The frame of a wooden desk abacus has an opening 273 mm long and 94 mm high, and needs a panel that closes it from behind and keeps its four corners square when the frame is handled. A groove 3.2 mm wide and 3 mm deep runs round all four inner faces, and a strut 21 mm wide is glued up the middle of the panel's front. The panel is glued in during assembly and never comes out, in rooms from 30 to 80 % relative humidity; the shop makes 2,000 frames a year.

A panel glued on all four edges must not swell and shrink with the seasons. A solid board about 100 mm wide could move 1.5 mm across its grain, enough to break the glue or push the corners apart. Plywood hardly moves, and 3 mm is a stock thickness that leaves 0.2 mm for glue in the groove.

The groove floors are 279 × 100 mm apart. The panel is 278 × 99 mm, so it enters each groove by 2.5 mm and stops 0.5 mm short of the floor; the frame's joints can then close before the panel bottoms. One face alone gives 734 × 2.5 = 1,835 mm² of glue round the opening, which is what braces the corners.

It is a plain sawn rectangle, stained dark, with no joints of its own.

The model, in FreeCAD:

```python
"""Back."""

import FreeCAD as App
import Part
from FreeCAD import Vector

LENGTH = 286
HEIGHT = 107
WALL = 6.5
INSIDE_L, INSIDE_H = LENGTH - 2 * WALL, HEIGHT - 2 * WALL
BACK_T, BACK_ROOM = 3, 0.5  # the back is glued in a groove all round, and braces the corners
GROOVE_DEPTH = 3
BACK_L, BACK_H = (inside + 2 * (GROOVE_DEPTH - BACK_ROOM) for inside in (INSIDE_L, INSIDE_H))

back = Part.makeBox(BACK_L, BACK_T, BACK_H, Vector(-BACK_L / 2, 0, -BACK_H / 2))

result = back
Part.show(result)
```
